- Carries a thermostat's bimetal blade and turns the spindle's height into contact load. It also conducts the heater's 2.1 A.
- Datum: the spindle's axis, x and y in mm.
- Spindle: round tip pressing down at (0, 0), 0.67 of travel over the full setting range. The spring must stay in touch throughout.
- Blade: 12 wide, lapped from x -4 to 2, two 1.6 rivets at (-1, ±3.5).
- Case seat: 2.9 screw at (20, 0); pegs just under 2 across at (20, -3.8) and (20, 10.4).
- Lead: 0.75 mm², welded in an eye between the screw and the far peg.
- In deep cold the blade curls down on its contact; the spring must give before the blade is overstressed.
- Room: x up to 23.4, y -6.4 to 13.4.
- 20,000 a year.

This is a small cantilever that works for years under constant load, so it is hard 301 stainless strip, pierced, blanked and bent in one die.

At 0.5 mm thick, 12 mm wide and 17 mm from seat to spindle, a plain leaf would give about 15 N/mm. A 6.5 mm round window between seat and spindle lowers that to about 13 N/mm. The spindle's 0.67 mm of travel then changes the load by roughly 9 N. At the lowest setting the spindle would press a flat leaf down only 0.02 mm, with about 0.3 N, and a slight pull on the blade would part the two. So the die bends the leaf 4.5° up at x 12, which lifts it about 0.9 mm at the spindle. The spindle presses it back nearly flat, which takes about 12 N, so it stays in touch at the lowest setting. The model shows the leaf free, with this bend.

In deep cold the spring flexes before the blade is overstressed. I estimate 790 MPa at most in it, to be tested.

The heel carries the clamping screw and extends sideways to y 13. That puts the two peg holes 14.2 mm apart, which aims the long blade well, and leaves room for the lead's eye on metal that does not move.

The model, in build123d:

```python
"""Blade spring. Bent up, it holds the blade against the spindle; it gives when cold or the dial loads the contacts further. Drawn free; the spindle presses it nearly flat."""

from build123d import *

LENGTH = 160
WALL = 2.5
CLEAR = 3.4
BLADE_W = 12
LAP = 6
LEAF_T = 0.5
LEAF_WINDOW_D = 6.5
LEAF_WINDOW = (7, 0)
LEAF_BEND_X, LEAF_FREE = 12, 4.5  # the free leaf rises from here, in degrees
ROOT_X, HEEL_W, RIVET_D, RIVET_X, RIVET_Y = 20, 6, 1.6, -1, 3.5
LEAF_SCREW, LEAF_PEGS, LEAF_EYE = (ROOT_X, 0), [(ROOT_X, -3.8), (ROOT_X, 10.4)], (ROOT_X, 6.2)
SIDE_Y = 13
RIVETS = [(RIVET_X, -RIVET_Y), (RIVET_X, RIVET_Y)]
CORNER_R, EYE_D = 0.5, 2  # of stamped pieces
CUT = Mode.SUBTRACT


def pad(size, start, end, at=((0, 0),), draft=0, r=0, root=0, axis="z", mode=Mode.ADD):
    """Bosses or pockets along z or y, narrowing by their draft from start to end. size: a diameter, two sides or a sketch; root: the fillet round the foot."""
    with BuildPart() as one:
        with BuildSketch():
            if isinstance(size, Sketch):
                add(size)
            elif isinstance(size, tuple):
                RectangleRounded(*size, r) if r else Rectangle(*size)
            else:
                Circle(size / 2)
        extrude(amount=abs(end - start), taper=draft)
        if root:
            Box(LENGTH, LENGTH, WALL, align=(Align.CENTER, Align.CENTER, Align.MAX))
            fillet(one.faces().filter_by(Plane.XY).sort_by(Axis.Z)[1].inner_wires().edges(), root)
            split(bisect_by=Plane.XY)
    way = end - start
    planes = [Plane((u, v, start), (1, 0, 0), (0, 0, way)) if axis == "z" else Plane((u, start, v), (1, 0, 0), (0, way, 0)) for u, v in at]
    add([plane * one.part for plane in planes], mode=mode)


def blank(outline, thickness):
    with BuildSketch() as flat:
        Polygon(*outline, align=None)
        fillet(flat.vertices(), CORNER_R)
    extrude(flat.sketch, thickness, dir=(0, 0, 1))


def leaf_outline():
    y, tip, heel, tab = BLADE_W / 2, RIVET_X - LAP / 2, ROOT_X + HEEL_W / 2, ROOT_X - HEEL_W / 2
    return [(tip, y), (tip, -y), (heel, -y), (heel, SIDE_Y), (tab, SIDE_Y), (tab, y)]


with BuildPart() as flat:
    blank(leaf_outline(), LEAF_T)
    pad(CLEAR, 0, LEAF_T, [LEAF_SCREW], mode=CUT)
    pad(EYE_D, 0, LEAF_T, [*LEAF_PEGS, LEAF_EYE], mode=CUT)
    pad(LEAF_WINDOW_D, 0, LEAF_T, [LEAF_WINDOW], mode=CUT)
    pad(RIVET_D + 0.1, 0, LEAF_T, RIVETS, mode=CUT)

# Bend: all beyond its line turns up about the underside
bend = Plane.YZ.offset(LEAF_BEND_X)
with BuildPart() as tip:
    add(flat.part)
    split(bisect_by=bend, keep=Keep.BOTTOM)

with BuildPart() as leaf:
    add(flat.part)
    split(bisect_by=bend)
    add(Pos(LEAF_BEND_X, 0, 0) * Rot(0, LEAF_FREE, 0) * Pos(-LEAF_BEND_X, 0, 0) * tip.part)

result = leaf.part
```
